We need the top plate of a box girder in an 8 m lifting frame; two frames a year, one plate each. Measure x from the frame's middle and y from its centreline. The girder is 300 mm deep and bends with 28 kN m. Its 16 mm outer face plate has its inner surface at y = 534, and its top edge is flush with your plate. The inner web stands from y = 338 to 343. The end box starts at x = -3,750 with corners of 10 mm radius. Another length of plate carries on from x = 1,450.

A terminal box sits on top, held by four M6 screws at x = 600 and 780, y = 353 and 398. Its cable entry, 73 mm across at (690, 292), hangs 2 mm below the box and must stay free. The girder is closed by welding, so nobody reaches inside. Indoors, carbon dust.

With the girder closed there is no place for nuts, so the box's screws need threads in the plate itself. At 6 mm thick it gives M6 one diameter of thread.

It is laser-cut from S355, 204 mm wide and 5,201 mm long. If the flanges alone took the bending, this one would carry 28,000 / 0.294 = 95 kN. Across two screw holes, 192 x 6 mm remain, so the stress is 83 MPa.

The outer edge meets the face plate. Its upper corner is bevelled by 4 mm for a groove weld that can be made from above. The inner edge ends at y = 330. That leaves an 8 mm ledge outside the web for a fillet, and still clears the cable entry by 1.5 mm. At the far end the plate runs 0.85 mm on to the end box's round corner, which then forms the weld groove. The holes are tapped after welding.

CAD program (build123d, mm):

```python
"""Cable flange. Top flange of the rear girder, tapped for the terminal box."""

from build123d import *

FRAME_L = 8000
FRAME_W = 1100
FRAME_TOP = 1965
FACE_Y = FRAME_W / 2
END_BOX = 250
GIRDER_L = FRAME_L - 2 * END_BOX
GIRDER_W = 220
FACE_T = 16
FLANGE_T = 6
FLANGE_W = GIRDER_W - FACE_T
HALF_L = GIRDER_L / 2
FLANGE_SPLICE_X = 1450
FLANGE_BEVEL = 4
FLANGE_END = HALF_L + 0.85  # a flange runs on to the round corner of the end box
FLANGE_Y = FACE_Y - FACE_T - FLANGE_W / 2
BOX_AT = Pos(690, 338, FRAME_TOP)
BOX_BOLTS = [(x, y) for x in (-90, 90) for y in (15, 60)]


def flat(length, width, thickness, radius=0, holes=()):
    """A rectangular plate on z = 0, with holes (x, y, diameter)."""
    with BuildPart() as plate:
        with BuildSketch():
            RectangleRounded(length, width, radius) if radius else Rectangle(length, width)
            for d in {h[2] for h in holes}:
                with Locations(*[h[:2] for h in holes if h[2] == d]):
                    Circle(d / 2, mode=Mode.SUBTRACT)
        extrude(amount=thickness)
    return plate.part


def girder_plate(start, end, width, thickness, holes=()):
    """One length of a girder's plate, about its own middle, with the holes (x, y, diameter) that fall on it."""
    return flat(end - start, width, thickness, holes=[(x - (start + end) / 2, y, d) for x, y, d in holes if start < x < end])


def girder_flange(start, end, holes=()):
    """Its +y edge is bevelled for the groove weld to the face plate; a fillet backs that of the top flange from inside."""
    with BuildPart() as flange:
        add(girder_plate(start, end, FLANGE_W, FLANGE_T, holes))
        chamfer(flange.faces().sort_by(Axis.Z)[-1].edges().sort_by(Axis.Y)[-1], FLANGE_BEVEL)
    return flange.part


x, y = BOX_AT.position.X, BOX_AT.position.Y - FLANGE_Y

result = girder_flange(-FLANGE_END, FLANGE_SPLICE_X, [(x + u, y + v, 6) for u, v in BOX_BOLTS])
```
